Please design the front member of the rectangular base under a floor-standing grease pump. Measure from its right-hand end, its outer face and the floor.

- **Pump foot:** lies on top at 30 mm, flush with the outer face. Two M8 bolts come down through it at 20.5 and 163.5 mm from the end, 17 mm in from the outer face. They end 16.6 mm above the floor, with their nuts underneath.
- **End rails:** steel angle 30 x 30 x 4, tops also at 30 mm. Their outer faces are 590 mm apart, and their flat legs stop 30 mm short of our outer face.

The pump weighs 58 kg and holds 27 kg of grease; this member bears about half. Two people also lift the empty pump by the ends of its base. It stands in dusty, unheated halls down to 0 °C. We build 300 a year.

The rail joins two end rails of 30 x 30 x 4 angle and carries the pump's foot at the same height, so I use the same section in S355. It is sawn to 590, drilled, welded to the end rails and then painted.

One leg lies flat on top under the foot. The other stands on the floor at the outer face, where the foot also bears, so the weight goes straight down. Under the flat leg 26 mm stay free for nuts and bolt ends.

The two holes are 9 for M8. At 17 from the heel, a nut 15 across its corners comes no nearer to it than 9.5. The angle's inner root ends at 4 + 5 = 9, so the nut sits flat.

Lifting is the case that bends it. Half of 58 kg is 285 N; at mid-length that makes 285 × 590 / 4 = 42 N m. Over a section modulus of about 880 mm³ this is 48 MPa, which S355 bears easily.

The part in OpenSCAD (millimetres):

```openscad
// Front rail. The origin lies on the heel at mid-length, 30 above the floor; the right-hand end is at x = 295.
// FRAME_LEFT, FOOT_BOLT_X and FOOT_BOLT_Y count from the pump's upright axis.

$fn = 96;

CLEARANCE_8 = 9;
ANGLE = 30;
ANGLE_T = 4;
FRAME_L = 590;
FRAME_W = 245;
FRAME_LEFT = -498;
ANGLE_GAUGE = 17;  // DIN 997: from the heel to the bolts, whose nuts then clear the angle's root
FOOT_BOLT_X = 71.5;
FOOT_BOLT_Y = FRAME_W / 2 - ANGLE_GAUGE;

FRAME_X = FRAME_LEFT + FRAME_L / 2;

side = 1;
eps = 0.01;

// Equal angle along x, its heel on the axis, its legs toward +y and -z.
module angle_bar(length) {
    rotate([90, 0, 90])
        linear_extrude(length, center = true)
            polygon([
                [0, 0], [0, -ANGLE], [ANGLE_T, -ANGLE],
                [ANGLE_T, -ANGLE_T], [ANGLE, -ANGLE_T], [ANGLE, 0]
            ]);
}

module rail_holes(side) {
    for (x = [-FOOT_BOLT_X, FOOT_BOLT_X])
        translate([side * (x - FRAME_X), FRAME_W / 2 - FOOT_BOLT_Y, -ANGLE_T - eps])
            cylinder(d = CLEARANCE_8, h = ANGLE_T + 2 * eps);
}

difference() {
    angle_bar(FRAME_L);
    rail_holes(side);
}
```
